A drone's radio aerial lies level across its nose. It is 147 mm long and weighs 3.4 g. Its middle 32 mm is a rod 4 mm thick; beyond that it tapers to thin arms of 1.2 mm with 3 mm tips. This part holds its middle between two upright metal plates, 23 mm apart.

Take the aerial's axis as datum, y aft and z up. Each plate has a window with a floor at z = -3.2, a rear edge at y = 3.2 and a top at z = 6.8. The floor runs forward to y = -3.3, then slopes up to (-10.8, 2.6). Beside the floor the plates are 7 mm thick.

Requirements:
1. The aerial goes in by hand and can be replaced; its thin lead leaves upward, 5 mm off the middle.
2. The holder must not slide sideways or need screws. It goes in before the second plate is closed.
3. Knocks on the aerial's ends should not break it.
4. -20 to 40 °C; 2,000 a year.

Gripping a rod without screws and giving way in a knock both ask for a soft part, so it is moulded in TPU.

The body is a channel 30 mm long. Each end reaches 3.5 mm into a plate's window and rests on its floor, rear edge and sloping front. A rib at the back, 22.9 mm wide, fits between the plates and stops sideways movement.

The channel is 3.7 mm wide at mid-height of the 4 mm rod, so the walls squeeze it. It is open along the top: the aerial presses in from above, before the holder goes into the plates, and its lead leaves the same way. The floor is 1.2 mm thick.

The mould parts at the widest line, 7.8 mm up. Below it the sides lean by 1° and the ends by 4°, where the mould's halves shut on each other.

The model, in CadQuery:

```python
"""Aerial holder. A soft channel that grips the aerial; its ends wedge in the side plates' lower windows, and a rib between the plates centres it.
The origin is on the holder's underside, 3.2 mm below the aerial's axis; AERIAL (y, z) and HOLDER_Z are places on the whole drone."""

import math
import cadquery as cq

CAGE_HALF = 11.5
AERIAL = (-167.2, 14.7)
AERIAL_D = 4
HOLDER_Z, HOLDER_H, HOLDER_WIDEST, HOLDER_SPAN, HOLDER_L, HOLDER_GRIP = 11.5, 10, 7.8, (-4.7, 3.2), 30, 0.2
DRAFT = math.tan(math.radians(1))


def closed(half):
    """A whole outline from the half whose first coordinate is positive."""
    return [*half, *[(-u, v) for u, v in reversed(half)]]


def holder_length():
    """The ends lean 4 degrees, where the mould's halves shut on each other."""
    half = [(HOLDER_L / 2 - 4 * HOLDER_WIDEST * DRAFT, 0), (HOLDER_L / 2, HOLDER_WIDEST), (HOLDER_L / 2 - 0.5, HOLDER_H)]
    return cq.Workplane("XZ").polyline(closed(half)).close().extrude(20, both=True)


def holder_channel():
    jaw, floor = AERIAL_D / 2 - HOLDER_GRIP, AERIAL[1] - HOLDER_Z - AERIAL_D / 2
    return (
        cq.Workplane("YZ")
        .polyline(closed([(jaw, floor), (jaw + HOLDER_H * DRAFT, HOLDER_H + 1)]))
        .close()
        .extrude(20, both=True)
        .edges("|X and <Z")
        .fillet(jaw - 0.1)
    )


(front, back), lean = HOLDER_SPAN, HOLDER_WIDEST * DRAFT
section = [(front + 1.4, 0), (back - lean, 0), (back, HOLDER_WIDEST), (back - 0.6, HOLDER_H), (front + 1.6, HOLDER_H), (front, HOLDER_WIDEST), (front + lean, 1)]
body = (
    cq.Workplane("YZ")
    .polyline(section)
    .close()
    .extrude(20, both=True)
    .edges(cq.selectors.NearestToPointSelector((0, back - lean, 0)))
    .fillet(1.2)
    .intersect(holder_length())
)

rib = (
    cq.Workplane("YZ")
    .polyline([(0, 0), (back + 1.3 - lean, 0), (back + 1.3, HOLDER_WIDEST), (0, HOLDER_WIDEST)])
    .close()
    .extrude(20, both=True)
    .intersect(
        cq.Workplane("XZ")
        .polyline(closed([(CAGE_HALF - 0.05 - lean, 0), (CAGE_HALF - 0.05, HOLDER_WIDEST)]))
        .close()
        .extrude(20, both=True)
    )
)

result = body.union(rib).cut(holder_channel())
```
